In each pole of a 250 A fuse switch, one bent copper post carries the blade's hinge and the fuse's upper clip. This piece lies under the post, in the bed of a moulded insulator, and shares the post's current.

- Datum: midway between two M6 screws, 16 mm apart along the pole, which clamp post, piece and insulator together.
- The bed is 3 mm deep. It is 25.2 mm wide from 10.1 mm below the datum to the insulator's edge, 19.2 mm above it.
- Below that, a channel 14.2 mm wide runs out at the lower edge, 19.2 mm down. Where they meet, the corners are rounded to 2 mm.
- The post's flat foot must lie 4 mm above the bed's floor.
- That foot is 2.5 mm thick, and only 18 mm wide within 5 mm of the datum.
- Indoors, at up to 40 °C.
- 30,000 are needed a year.

The post's neck is the tight spot. Alone it has 18 x 2.5 = 45 mm², or 5.6 A/mm². A copper bar 4 mm thick adds 18 x 4 = 72 mm² and brings that down to 250 / 117 = 2.1 A/mm². The same 4 mm sets the post's height and leaves the bar 1 mm proud of its bed, so the post presses on copper, not moulding.

The bar is pierced and blanked from half-hard strip, then tinned to keep the bolted faces from oxidising.

Its 25 mm width fills the bed with 0.1 mm to spare a side. The lower screw hole reaches 11.1 mm from the datum, past the wide part's end at 10 mm. A round-ended tongue, 14 mm wide, runs on to 15 mm and closes the hole with 3.9 mm of copper. Inner corners match the bed's 2 mm. Two round notches narrow the bar to 18 mm, in line with the post's neck.

The model, in build123d:

```python
"""Bridge."""

from build123d import *

M6_FIT = 6.2
TONGUE_W, POST_SCREW_PITCH = 14, 16
TERMINAL_W = 25
TERMINAL_R = 3
COPPER_T, COPPER_R, BRIDGE_END = 4, 2, 19  # 250 A is 2.1 A/mm2 in the bar's waist and the post's neck together
POST_T = 2.5
POST_R = 2.5
POST_W = 28
LEAF_W = 20
NECK_W = POST_W - 2 * (POST_T + POST_R)
CLIP_OFFSET = 15  # of hinge and clip, on the middle post
END_FOOT = SlotCenterToCenter(POST_SCREW_PITCH, TONGUE_W, rotation=90)


def copper_bar(end):
    """A bar that lies in the insulator's bed, with a tongue in its channel."""
    with BuildSketch() as bar:
        with Locations((0, -LEAF_W / 2)):
            RectangleRounded(TERMINAL_W, end + LEAF_W / 2, TERMINAL_R, align=(Align.CENTER, Align.MIN))
        add(END_FOOT)
        fillet(bar.vertices().filter_by_position(Axis.X, -TONGUE_W / 2, TONGUE_W / 2).group_by(Axis.Y)[-1], COPPER_R)
        with GridLocations(0, POST_SCREW_PITCH, 1, 2):
            Circle(M6_FIT / 2, mode=Mode.SUBTRACT)
    return bar.sketch


waist_r = CLIP_OFFSET - LEAF_W / 2
with BuildPart() as bridge:
    with BuildSketch() as outline:
        add(copper_bar(BRIDGE_END))
        with GridLocations(NECK_W + 2 * waist_r, 0, 2, 1):
            Circle(waist_r, mode=Mode.SUBTRACT)
        fillet(outline.vertices().filter_by_position(Axis.Y, -waist_r, waist_r).filter_by(lambda corner: abs(corner.X) > NECK_W / 2 + 1), COPPER_R)
    extrude(amount=COPPER_T)

result = bridge.part
```
